A drone's two legs hang from the ends of a 25 mm cross tube under the hub. Two clamps hold the tube; this is the upper half of each. If the aircraft lands nose first, the skids try to turn the tube in its clamps.

From the tube's axis:

- Above, a flat plate at 15 mm.
- Two M3 bolts 31 mm apart, one each side of the tube, pass through both halves.
- An unhardened 4 mm dowel (ISO 2338) crosses the tube's axis, square to the plate. It runs through the upper half, the tube and the lower half, and must sit tight in the halves.
- Turning moment: 24 N·m at each clamp.
- The halves must close on the tube before they touch.
- Up to 20 mm is free along the tube.

Quantity: 100 a year.

Friction alone can't be trusted with 24 N·m on a smooth tube, so the dowel has to take it. Across the 25 mm tube that is about 960 N at each wall. The half is only 2.5 mm deep over the tube's crown, so the dowel bears on 4 × 2.5 = 10 mm², at 96 MPa. Glass-filled nylon would be close to breaking; 6061-T6 yields at about 276 MPa.

A hundred a year is too few for tooling, so it is milled from the split side, then faced to height.

The block is 9 mm along the tube, which leaves 2.5 mm of metal on each side of the dowel, and 38 mm across, with 2 mm corners. The dowel's hole is 3.97 mm for a press fit. The bolts have free 3.4 mm holes, so that the dowel alone locates. The split face stops 0.25 mm from the axis, which leaves the pair 0.5 mm to close.

The part in OpenSCAD (millimetres):

```openscad
// Gear clamp.

$fn = 96;

TUBE_D = 25;
M3_CLEAR = 3.4;
CLAMP_H = 15;
CLAMP_SPLIT = 0.25;
CLAMP_PITCH = 31;
CLAMP_T = 7;
CLAMP_W = CLAMP_PITCH + CLAMP_T;
CLAMP_BOLTS = [[0, -CLAMP_PITCH / 2], [0, CLAMP_PITCH / 2]];
GEAR_CLAMP_T = 9;
GEAR_PIN_D = 4;
PRESS = 0.03;
eps = 0.01;

// Drills square to the XY plane, right through.
module holes(points, d) {
    for (p = points)
        translate([p[0], p[1], -eps])
            cylinder(d = d, h = CLAMP_H + 2 * eps);
}

// The room that a tube along x takes.
module trough(length) {
    rotate([0, 90, 0])
        cylinder(d = TUBE_D, h = length, center = true);
}

module rounded_rectangle(size, r) {
    offset(r = r)
        square([size[0] - 2 * r, size[1] - 2 * r], center = true);
}

module milled_clamp(thickness) {
    difference() {
        translate([0, 0, CLAMP_SPLIT])
            linear_extrude(height = CLAMP_H - CLAMP_SPLIT)
                rounded_rectangle([thickness, CLAMP_W], 2);
        trough(2 * thickness);
        holes(CLAMP_BOLTS, M3_CLEAR);
    }
}

module gear_clamp() {
    difference() {
        milled_clamp(GEAR_CLAMP_T);
        holes([[0, 0]], GEAR_PIN_D - PRESS);
    }
}

gear_clamp();
```
